Needed: 150,000 a year of the fitting that feeds air into a finger actuator and anchors its root to a glove.

Datum: z = 0 on the cloth, x toward the fingertip.

- Actuator: a corrugated tube of TPE on a polypropylene base, 9.8 mm bore and 15.8 mm over the crests. Its axis is at z = 11 and its end near x = 6.
- Supply: silicone tube, 3 mm bore and 6 mm outside, from behind at z = 8.5. Another barb in the same tube has its tip at x = −5.5.
- A cock's barrel stands behind x = −12; the next foot ahead on the cloth comes as near as x = 17.9. At the sides, the next fingers' fittings come within 9.4 mm of the centre line behind x = 0, and within 11.6 mm ahead of it.
- Pressure +125 kPa, vacuum −82 kPa. The actuator pushes with 16 N along its axis.
- It goes on the cloth after the actuator is joined to it. The sewing room has only ordinary machines.
- The actuator joint must be airtight for life.

The actuator tube has a polypropylene base, so a PP socket can be welded to it, and a weld stays tight where a push fit might creep. The spigot is 10.2 mm across, 0.4 mm tight in the bore; that surplus is what melts.

The supply barb is 7 mm long but must end ahead of x = −5.5. So it starts at x = 1.6, on a 1.4 mm wall inside a hollow band, and the tube's end is pushed into the band.

The 16 N acts 11 mm up and tries to tip the fitting. A 2 mm sole, 21 mm long, spreads this to two rows of tacks 14.6 mm apart, about 6 N of lift a tack. The front holes stand 8.7 mm from the centre line, outside the 7.9 mm crests, so a bare needle passes. An ordinary machine can't sew the tacks, though. Its needle bar is about 7 mm across and comes down to some 10 mm over the cloth, while the band is 19 mm high and stands 1.3 mm from the nearest rear needle: the bar would strike it by about 2 mm. At the front the holes would have to stand 11.4 mm out to clear the bar, and the next finger's fitting leaves no room for that. So the four tacks are sewn by hand, which needs no special machine. A needle 0.8 mm thick passes the crests with 0.4 mm to spare, and at 40 mm long it can be gripped above the band. The price is labour: 600,000 tacks a year, which at an estimated 20 s each take about 3,300 hours.

It is moulded along its bore. Two jaws form the barb's ridge, and a bar of core pins forms the needle holes.

The part in build123d (millimetres):

```python
"""Base socket."""

from functools import cache
from math import radians, tan
from build123d import *

AXIS_H = 11  # the bellows' centre line over the cloth
ROOT_R = 5.5
BELLOWS_WALL = 0.6
SPIGOT_R, SPIGOT_L, SPIGOT_BORE_R, COLLAR_R = ROOT_R - BELLOWS_WALL + 0.2, 3.6, 4, 5.7  # 0.4 tight in the tube's last two roots, which is the stock that melts
CLIP_W = 6
WAIST_W = 9
FOOT_H = 1.4
SOLE_H = 2
HEEL_W = 15
TOE_W = 20.6
TACK_D = 1.3  # for a hand needle of 0.8: a machine's needle bar would strike the band
TACK_SPAN = 3
END_R, CAP_WALL = 8.1, 1.4  # outer radius and wall of the hollow band
SOCKET_NOSE, SOCKET_SOLE, SOCKET_TACKS = 6, (-9, 12), ((-5.8, 5), (8.8, 8.7))
LINE_H = 8.5  # tubes' centre over the cloth
BARB_L = 7
BARB_CONE = 2.2
AIR_BORE = 2
TUBE_BARB = (3.2, 4, 4.5)
DRAFT = 0.6


def post(at, start, end, d, draft=DRAFT):
    """A round boss or core along z that is d across at its free end and grows toward its start."""
    way, length = (1 if end > start else -1), abs(end - start)
    return Solid.make_cone(d / 2 + length * tan(radians(draft)), d / 2, length, Plane((*at, start), z_dir=(0, 0, way)))


def rod(at, way, d, length):
    return Solid.make_cylinder(d / 2, length, Plane(at, z_dir=way))


def barb(at, way, size=TUBE_BARB, length=BARB_L, root=1):
    """A hose barb; its root reaches back into the wall that carries it."""
    tip, shank, ridge = (d / 2 for d in size)
    with BuildPart() as nipple:
        with BuildSketch(Plane.XZ):
            Polygon((0, -root), (shank, -root), (shank, length - BARB_CONE), (ridge, length - BARB_CONE), (tip, length), (0, length), align=None)
        revolve(axis=Axis.Z)
    return Plane(at, z_dir=way) * nipple.part


def needle_holes(tacks):
    return [rod((x + along * TACK_SPAN / 2, side * y, -1), (0, 0, 1), TACK_D, SOLE_H + 1) for x, y in tacks for along in (-1, 1) for side in (-1, 1)]


def sole(start, end, width):
    """The heel or the toe of an end fitting, which leads the bellows' moment into the cloth."""
    with BuildPart() as plate:
        with BuildSketch(Plane.YZ.offset(start)):
            Rectangle(width, SOLE_H, align=(Align.CENTER, Align.MIN))
        extrude(amount=end - start, taper=DRAFT)
        fillet(plate.faces().sort_by(Axis.X)[-1 if end > start else 0].edges().sort_by(SortBy.LENGTH)[:2], 1.2)
    return plate.part


def band(r, behind, ahead):
    """A round band on its waist, parted at x = 0; a long side has draft."""
    with BuildSketch(Plane.YZ) as outline:
        with Locations((0, AXIS_H)):
            Circle(r)
        with Locations((0, FOOT_H / 2)):
            Rectangle(WAIST_W, AXIS_H / 2, align=(Align.CENTER, Align.MIN))
    with BuildPart() as ring:
        for reach in (-behind, ahead):
            extrude(outline.sketch, amount=reach, taper=DRAFT * (abs(reach) > CLIP_W / 2))
    return ring.part


def spigot(shoulder, side, reach):
    """Points to that side along x, from a collar that reaches back to its wall. A heated tool melts it and the tube's end, which is then pushed home; the bead stays in sight."""
    with BuildPart() as stub:
        with BuildSketch(Plane((shoulder, 0, AXIS_H), x_dir=(side, 0, 0), z_dir=(0, 1, 0))):
            Polygon((-reach, SPIGOT_BORE_R - 0.1), (SPIGOT_L, SPIGOT_BORE_R), (SPIGOT_L, SPIGOT_R - 0.4), (SPIGOT_L - 0.6, SPIGOT_R), (0, SPIGOT_R), (0, COLLAR_R), (-reach, COLLAR_R + 0.1), align=None)
        revolve(axis=Axis((0, 0, AXIS_H), (1, 0, 0)))
    return stub.part


SOCKET_FLOOR = CLIP_W / 2 - CAP_WALL  # where the barb stands


@cache
def make_base_socket():
    """A hollow band with the barb behind its wall, and ahead of it the spigot on which the bellows is welded."""
    with BuildPart() as socket:
        add([band(END_R, CLIP_W / 2, SOCKET_NOSE), sole(0, SOCKET_SOLE[0], HEEL_W), sole(0, SOCKET_SOLE[1], TOE_W)])
        along = Plane((0, 0, AXIS_H), z_dir=(1, 0, 0))
        add([along * post((0, 0), start, end, 2 * (END_R - CAP_WALL), 1.5) for start, end in ((-CLIP_W, SOCKET_FLOOR), (SOCKET_NOSE, CLIP_W / 2))], mode=Mode.SUBTRACT)
        add(spigot(SOCKET_NOSE, 1, SOCKET_NOSE - CLIP_W / 2))
        add([barb((SOCKET_FLOOR, 0, LINE_H), (-1, 0, 0)), Pos(0, 0, LINE_H - AXIS_H) * along.location * post((0, 0), SOCKET_FLOOR + 0.5, -CLIP_W / 2, TUBE_BARB[1], 1)])
        add([rod((CLIP_W, 0, LINE_H), (-1, 0, 0), AIR_BORE, CLIP_W + BARB_L), *needle_holes(SOCKET_TACKS)], mode=Mode.SUBTRACT)
    return socket.part


result = make_base_socket()
```
